A humanoid robot's pelvis is closed by a front and a rear cover, and this is the rear one. All sizes start at the point where the waist leans sideways about a fore-and-aft axis.

The two covers meet on the upright plane through that point. The front one offers three bosses for 2.9 mm tapping screws, 38 mm ahead of the plane: two 28 mm down and 43 mm to each side, and one 124 mm down in the middle. The waist block reaches 33 mm behind the plane and leans 30° each way. Each hip drive, 66 mm in diameter, leaves sideways with its axis sloping down 25°; its output face is centred 71 mm out and 89 mm down. A fixed 92 mm ring round it has its rim 23.5 mm behind that face. Inside, a circuit board's rear face is 39 mm back, with plugs on it.

The load is only knocks, indoors. Plan for 4,000 a year.

The waist block has to lean between the two covers, so the top of this one is an ear behind the block. It is round, 34 mm in radius about the leaning axis, and its rim stops 35 mm back. That leaves 2 mm to the block at every angle, since leaning doesn't change the block's depth. Beside the ear the rim drops to 17 mm below the axis.

The flat rear face is 53 mm back. With a 2.4 mm wall, that leaves over 11 mm behind the board for its plugs. The flanks slope with the hips and end 0.5 mm short of the fixed rings. Half-round cut-outs of 66.1 mm fit closely round the drives and steady the cover there.

It is injection moulded in PC-ABS with a straight pull to the rear. Three sunk screws hold it; their bosses run on 38 mm past the parting plane to meet the front cover's.

The model, in build123d:

```python
"""Pelvis rear cover."""

import math
from collections import namedtuple
from functools import cache
from build123d import *

HIP_AT, HIP_TILT = (71, -89), 25  # output face of the hip pitch
BARREL = 32  # from a limb's middle to the output face of a module that lies across it


def hip_face(s):
    return Pos(0, s * HIP_AT[0], HIP_AT[1]) * Rot(-s * HIP_TILT, 0, 0)


WALL, DRAFT = 2.4, 1.5  # of the moulded covers
FAR, SPANS = 400, 20


def section(x, y0, y1, z0, z1, n, mid, slope, rake, side):
    """The outline across X at x, above (side 1) or below (-1) its widest line. n: 2 an ellipse, 6 nearly square, for (above, below).
    slope, rake: its draft across and along X."""
    y, half = (y0 + y1) / 2, (y1 - y0) / 2
    high, power = (z1 - mid, n[0]) if side > 0 else (z0 - mid, n[1])
    lean = min(slope * abs(high), 0.6 * half)
    turns = [k * math.pi / SPANS for k in range(SPANS + 1)]
    rises = [0, *(math.sin(t) ** (2 / power) for t in turns[1:-1]), 0]
    poles = [(x + rake * abs(high) * r, y + (half - lean * r) * math.copysign(abs(math.cos(t)) ** (2 / power), math.cos(t)), mid + high * r) for t, r in zip(turns, rises)]
    curve = Edge.make_bspline(poles, [0] * 4 + list(range(2, SPANS - 1)) + [SPANS] * 4, 3)
    return Wire([curve, Edge.make_line((x, y0, mid), (x, y1, mid))])


def rounded(row, depth, how):
    """Rows that close an end over depth: a "dome", or a barrel about "y" or "z" whose edge is as round as the section's."""
    x, y0, y1, z0, z1, n = row
    y, out = (y0 + y1) / 2, []
    for f in (0.1, 0.2, 0.3, 0.4, 0.5, 0.6, 0.7, 0.8, 0.87, 0.93, 0.97, 0.99, 1):
        up, down = ((1 - (1 - f * f) ** (p / 2)) ** (1 / p) for p in n)
        fy, f0, f1 = {"dome": (f, f, f), "y": (up, f, f), "z": (f, down, up)}[how]
        out.append((x + depth * (1 - math.sqrt(1 - f * f)), y + (y0 - y) * fy, y + (y1 - y) * fy, z0 * f0, z1 * f1, n))
    return out


def even(rows):
    """Rows at even steps, on curves that pass through the given ones and never overshoot them."""
    flat = [(*r[:5], *r[5]) for r in rows]
    steps = [math.hypot(b[0] - a[0], max(abs(v - u) for u, v in zip(a[1:5], b[1:5]))) for a, b in zip(flat, flat[1:])]
    rates = [[(v - u) / h for u, v in zip(a, b)] for a, b, h in zip(flat, flat[1:], steps)]
    slopes = [rates[0], *([2 * p * q / (p + q) if p * q > 0 else 0 for p, q in zip(a, b)] for a, b in zip(rates, rates[1:])), rates[-1]]
    out, count = [], min(max(round(sum(steps) / 9), 12), 30)
    for i in range(count):
        s, k = i * sum(steps) / (count - 1), 0
        while k < len(steps) - 1 and s > steps[k]:
            s, k = s - steps[k], k + 1
        t, h = s / steps[k], steps[k]
        r = [(1 + 2 * t) * (1 - t) ** 2 * a + t * (1 - t) ** 2 * h * p + t * t * (3 - 2 * t) * b + t * t * (t - 1) * h * q
             for a, b, p, q in zip(flat[k], flat[k + 1], slopes[k], slopes[k + 1])]
        out.append((*r[:5], (r[5], r[6])))
    return out


def neighbours(rows):
    return [(rows[max(k - 1, 0)], rows[min(k + 1, len(rows) - 1)]) for k in range(len(rows))]


def body(rows, side, inset=0.0, start=None, end=None):
    """The half on that side of Z = 0 of a smooth solid through rows (x, y0, y1, z0, z1, n). start, end: (depth, kind) closes that end.
    With inset: the room so far under the skin, which reaches 1 past the parting and past an open end."""
    rows = [(*r[:5], r[5] if isinstance(r[5], tuple) else (r[5], r[5])) for r in rows]
    rows = [(r[0], *(r[i] + inset * math.hypot(1, (b[i] - a[i]) / (b[0] - a[0])) * (1 if i % 2 else -1) for i in range(1, 5)), r[5])
            for r, (a, b) in zip(rows, neighbours(rows))]
    for way, how in ((1, start), (-1, end)):
        first, rest = (rows[0], rows[1:]) if way > 0 else (rows[-1], rows[-2::-1])
        first = (first[0] + way * (inset if how else -bool(inset)), *first[1:])
        rows = ((rounded(first, way * max(how[0] - inset, 1), how[1]) if how else [first]) + rest)[::way]
    rows = even(rows)
    steep = [min(math.hypot(1, max(abs(b[1] - a[1]), abs(b[2] - a[2])) / (b[0] - a[0])), 4) for a, b in neighbours(rows)]
    middle, half = (rows[-1][0] + rows[0][0]) / 2, (rows[-1][0] - rows[0][0]) / 2
    return Solid.make_loft([section(*r, -side * bool(inset), slant(DRAFT) * s, slant(0.8) * (middle - r[0]) / half, side) for r, s in zip(rows, steep)])


def slant(degrees):
    return math.tan(math.radians(degrees))


def axes(origin, x, z):
    return Plane(origin, x, z).location


def beyond(origin, normal):
    """All that lies on that side of a plane."""
    return Solid.make_cylinder(FAR, FAR, Plane(origin, z_dir=normal))


def peg(origin, way, length, d0, d1=None):
    """A cylinder, or a cone from diameter d0 to d1."""
    at = Plane(origin, z_dir=way)
    return Solid.make_cylinder(d0 / 2, length, at) if d1 is None else Solid.make_cone(d0 / 2, d1 / 2, length, at)


def prism(points, z0, z1, at=Plane.XY):
    return at * Solid.extrude(Face(Wire.make_polygon([(*p, z0) for p in points])), (0, 0, z1 - z0))


def drafted(points, z0, z1, taper):
    """A polygon at z0 that narrows by taper degrees toward z1 (negative: it widens)."""
    corners = [complex(*p) for p in points]
    turn = math.copysign(1, sum((a.conjugate() * b).imag for a, b in zip(corners, corners[1:] + corners[:1])))
    inward = [(b - a) / abs(b - a) * 1j * turn for a, b in zip(corners, corners[1:] + corners[:1])]
    moved = [p + abs(z1 - z0) * slant(taper) * (a + b) / (1 + (a.conjugate() * b).real) for p, a, b in zip(corners, inward[-1:] + inward[:-1], inward)]
    low, high = [(p.real, p.imag, z0) for p in corners], [(p.real, p.imag, z1) for p in moved]
    sides = [[low[k - 1], low[k], high[k], high[k - 1]] for k in range(len(low))]
    return Solid(Shell([Face(Wire.make_polygon(outline)) for outline in (low, high, *sides)]))


def paired(*points):
    """An outline or a set of places, from the half of it on +Y."""
    return [*points, *((x, -y) for x, y in points[::-1] if y)]


def one(shape):
    """The largest solid of a boolean's result."""
    return max((s for part in (shape if isinstance(shape, list) else [shape]) for s in part.solids()), key=lambda s: s.bounding_box(optimal=False).diagonal)


def centred(*rows):
    """Rows (x, half width, z0, z1, n) of a body that is the same to both sides."""
    return [(x, -half, half, z0, z1, n) for x, half, z0, z1, n in rows]


UPRIGHT = axes((0, 0, 0), (0, 0, 1), (1, 0, 0))  # covers of the trunk: X up, Z forward
PELVIS_ROWS = centred((-137, 53, -55, 55, 3.4), (-75, 70, -58, 56, 4.5), (-48, 68, -58, 56, 4.5), (-18, 48, -55, 55, 5),
                      (-7, 36, -54, 54, 5), (34, 34, -54, 54, 5))
PELVIS_FLAT = 53
HIP_RING_DEPTH = 24


def on_trunk(at):
    return UPRIGHT.inverse() * at


def face_plane(at, s, ahead):
    """Origin and normal, for the trunk's covers, of the plane so far ahead of a shoulder's or hip's output face."""
    origin = on_trunk(at * Pos(0, s * ahead, 0)).position
    return origin, on_trunk(at * Pos(0, s * (ahead + 1), 0)).position - origin


@cache
def pelvis_skin(side, inset=0.0):
    faces = [face_plane(hip_face(s), s, -HIP_RING_DEPTH - inset) for s in (1, -1)]
    flats = [beyond(origin, normal + Vector(0, 0, side * slant(0.7))) for origin, normal in faces]
    skin = body(PELVIS_ROWS, side, inset, (29, "z"), (34, "z"))
    for flat in (*flats, beyond((0, 0, side * (PELVIS_FLAT - inset)), (0, 0, side))):
        skin = one(skin.cut(flat))
    return skin


Size = namedtuple("Size", "name d bore hub rotor bolts screw circle module pin rated peak speed")
LARGE = Size("Large", 66, 56, 45, 39, 6, 4, 35, 0.9, 3, 20, 60, 1090)


def half_section(*points):
    """The face that is turned about Z, from (diameter, z) points."""
    return Face(Wire.make_polygon([(d / 2, 0, z) for d, z in points]))


TAB = 4.5
PELVIS_WEB = BARREL + TAB
HUB_POSTS = [(-46, 0), (-98, 0)]
Fixing = namedtuple("Fixing", "x y head joint d length grip floor", defaults=[None, 1.6])
Cover = namedtuple("Cover", "skin side fixings notches windows ribs pockets grooves", defaults=[()] * 6)
GROOVE_DEPTH, SEAM = 0.6, 1
WELL = {2.2: 4.8, 2.9: 6.1, 3: 6.1}


def pin(x, y, z, side, d):
    """A round core from z outward, with draft."""
    return peg((x, y, z), (0, 0, side), 120, d, d + 240 * slant(0.7))


def well(f):
    """The room for a screw's head and its driver, and the hole in its floor."""
    outline = [(0, -1), (f.d + 0.3, -1), (f.d + 0.3, f.floor), (WELL[f.d], f.floor), (WELL[f.d] + 240 * slant(0.7), f.floor + 120), (0, f.floor + 120)]
    return Solid.revolve(half_section(*((d, f.head * z) for d, z in outline)), 360, Axis.Z).moved(Pos(f.x, f.y, f.joint))


def through(x, y, side, d, near=0):
    return peg((x, y, side * near), (0, 0, side), 120, d)


def grown(points, by):
    (x0, x1), (y0, y1) = ((min(v), max(v)) for v in zip(*points))
    return [(x + by * (2 * x - x0 - x1) / (x1 - x0), y + by * (2 * y - y0 - y1) / (y1 - y0)) for x, y in points]


def sunk(cover, wall):
    """What stands inward round wells and pockets, with that wall."""
    side = cover.side
    return [*(pin(f.x, f.y, f.joint + side * f.floor * (1 - wall / WALL), side, WELL[f.d] + 1.1 * wall) for f in cover.fixings if f.head == side),
            *(drafted(grown(points, 0.8 * wall), side * (floor - 0.8 * wall), side * 120, -3) for points, floor in cover.pockets)]


def pilots(cover):
    """The holes that the other half's screws cut into."""
    return [peg((f.x, f.y, f.grip - cover.side), (0, 0, cover.side), f.length - f.floor - abs(f.grip - f.joint) + 1.7, 0.8 * f.d)
            for f in cover.fixings if f.head != cover.side and f.grip is not None]


def moulded(cover):
    skin, side = cover.skin, cover.side
    heads, tips = [f for f in cover.fixings if f.head == side], [f for f in cover.fixings if f.head != side and f.grip is not None]
    inward = [*sunk(cover, WALL), *(pin(f.x, f.y, f.grip, side, 1.9 * f.d) for f in tips), *cover.ribs]
    openings = [*cover.windows, *(drafted(points, side * floor, side * 120, -3) for points, floor in cover.pockets), *(well(f) for f in heads), *pilots(cover)]
    with BuildPart() as p:
        add(skin(side))
        add(one(skin(side, WALL).cut(*inward)) if inward else skin(side, WALL), mode=Mode.SUBTRACT)
        for hollows in (*cover.notches, openings):
            if hollows:
                add(hollows, mode=Mode.SUBTRACT)
        for groove in cover.grooves:
            add(groove.cut(skin(side, GROOVE_DEPTH)), mode=Mode.SUBTRACT)
        for f in (f for f in heads if f.joint * side < 0):  # a boss that reaches past the parting
            boss = one(pin(f.x, f.y, f.joint, side, WELL[f.d] + 1.1 * WALL).cut(beyond((0, 0, 0), (0, 0, side))))
            add(boss.cut(well(f)))
    return p.part


def ring_groove(x, y, side, d):
    return one(through(x, y, side, d + SEAM).cut(through(x, y, side, d - SEAM)))


def line_groove(points, side):
    """A seam along points that follow one another across the cover."""
    return prism([*((x + SEAM / 2, y) for x, y in points), *((x - SEAM / 2, y) for x, y in points[::-1])], -side, 120 * side)


PELVIS_FIXINGS = [*(Fixing(*s, -1, 38, 2.9, 9.5, 38) for s in paired((-28, 43), (-124, 0))), *(Fixing(*s, 1, PELVIS_WEB, 3, 6) for s in HUB_POSTS)]
PELVIS_RIM, PELVIS_EAR = -17, 35


def pelvis_cover(side):
    fork = prism([(PELVIS_RIM, -side), (PELVIS_RIM + 1, side * PELVIS_EAR), (60, side * PELVIS_EAR), (61, -side)], -90, 90, Plane.XZ)
    hips = [peg(*face_plane(hip_face(s), s, -HIP_RING_DEPTH - 10), 20, LARGE.d + 0.1) for s in (1, -1)]
    return Cover(pelvis_skin, side, PELVIS_FIXINGS, [fork, *hips],
                 grooves=[ring_groove(-1, 0, side, 40), line_groove([(-13, -39), (-22, -22), (-26, -8), (-26, 8), (-22, 22), (-13, 39)], side)])


@cache
def make_pelvis_rear_cover():
    return moulded(pelvis_cover(-1))


result = make_pelvis_rear_cover()
```
